We need the lower front member of a chest's barrel-shaped lid. Take heights from the lid's rim and depths from the lid's middle, front to back.

It fits between two end boards, 146 mm apart, and is flush with their outline: 60 mm out at the rim, leaning in by 7° for 14 mm, then curving at 58.7 mm radius about a centre 6.7 mm up. Its upper face meets a stave on a radial line 21° above the horizontal; the stave's inner radius is 52.7 mm. Below, it closes on a wall that lies 53 to 60 mm out.

Each end board has a groove 3.2 mm wide and 3.5 mm deep. Its centre line runs straight from 53.8 mm out, 5.1 mm up, to 50.6 mm out, 26.2 mm up.

A fastening is held on the flank by two 2 mm wood screws, 10 mm either side of the middle and 5.5 mm up the slope, 4.8 mm deep. It pulls down with 20 N. Indoor use, 50,000 a year, routers cutting from above.

The outside is given, so the work is in the inner face, the end joints and the screws.

The rail is pine with lengthwise grain. I make its inner face flat, from 53 mm out at the rim to 49.2 mm at the stave. That gives 7 mm at the rim, equal to the wall below, and a flat face to lie on in the router.

The stub tenons are 3 mm thick, 3 mm long and flush with that face, so they line up with the groove and are cut from above. They are 12 mm high, from 7.5 to 19.5 mm up the face, with the 1.6 mm root radii that the cutter leaves.

Pilot holes of 1.3 mm stand square to the leaning flank, so the screw heads seat evenly. They are 5 mm deep in about 7 mm of wood. Each screw presses on the pine with 10 / (2 × 4.8) = 1.0 MPa.

CAD program (CadQuery, mm):

```python
"""Front rail. Lies on its inner face, z = 0, with the rim's inner edge along x at y = 0; y runs up that face and z outward."""

from math import atan2, cos, degrees, radians, sin
import cadquery as cq

LENGTH = 160
WIDTH = 120
WALL = 7
INSIDE = LENGTH - 2 * WALL
FLANK, FLANK_LEAN, STAVES, STAVE_T, SECTOR = 14, 7, 6, 6, 23
SIN, COS = sin(radians(FLANK_LEAN)), cos(radians(FLANK_LEAN))
DOME_R = (WIDTH / 2 - FLANK * SIN) / COS
DOME_Z, HOLLOW_R, RAIL_FOOT = FLANK * COS - DOME_R * SIN, DOME_R - STAVE_T, WIDTH / 2 - WALL
RAIL_ANGLE = 90 - STAVES * SECTOR / 2
RAIL_TOP = (HOLLOW_R * cos(radians(RAIL_ANGLE)), DOME_Z + HOLLOW_R * sin(radians(RAIL_ANGLE)))
RAIL_LEAN = degrees(atan2(RAIL_FOOT - RAIL_TOP[0], RAIL_TOP[1]))
TENON, TENON_L, TENON_ROOT = 3, 3, 1.6
RAIL_TENON = (7.5, 19.5)
PILOT_D = 1.3
PILOT_DEPTH = 5
PLATE_HOLE_X = 10
HASP_HOLE_Y = 5.5
PLATE_HOLES = [-PLATE_HOLE_X, PLATE_HOLE_X]
FRONT_RAIL_PILOTS = [(x, HASP_HOLE_Y) for x in PLATE_HOLES]
RAIL = cq.Location((0, -RAIL_FOOT, 0), (1, 0, 0), 90 - RAIL_LEAN)
ON_FLANK = cq.Location((0, -WIDTH / 2, 0), (1, 0, 0), 90 - FLANK_LEAN)


def tenon_roots(part):
    """The inside corners between tenons and shoulders, which the cutter leaves round."""
    return part.edges("|Z").filter(lambda e: abs(e.Center().x) < INSIDE / 2 + 1 and e.Center().y > 1)


def dome_point(angle):
    return (-DOME_R * cos(radians(angle)), DOME_Z + DOME_R * sin(radians(angle)))


def rail_blank():
    blank = (
        cq.Workplane("YZ")
        .moveTo(*dome_point(FLANK_LEAN))
        .lineTo(-WIDTH / 2, 0)
        .lineTo(-RAIL_FOOT, 0)
        .lineTo(-RAIL_TOP[0], RAIL_TOP[1])
        .lineTo(*dome_point(RAIL_ANGLE))
        .threePointArc(dome_point((RAIL_ANGLE + FLANK_LEAN) / 2), dome_point(FLANK_LEAN))
        .close()
        .extrude(INSIDE / 2, both=True)
    )
    return cq.Workplane(obj=blank.val().moved(RAIL.inverse))


def rail_pilots(pilots):
    """The pilot holes stand square to the flank."""
    return (
        cq.Workplane(cq.Plane(RAIL.inverse * ON_FLANK))
        .pushPoints(pilots)
        .circle(PILOT_D / 2)
        .extrude(-PILOT_DEPTH)
    )


tenons = cq.Workplane("XY", origin=(0, RAIL_TENON[0], 0)).box(
    INSIDE + 2 * TENON_L, RAIL_TENON[1] - RAIL_TENON[0], TENON, centered=(True, False, False)
)
rail = rail_blank().union(tenons)
rail = tenon_roots(rail).fillet(TENON_ROOT)

result = rail.cut(rail_pilots(FRONT_RAIL_PILOTS))
```
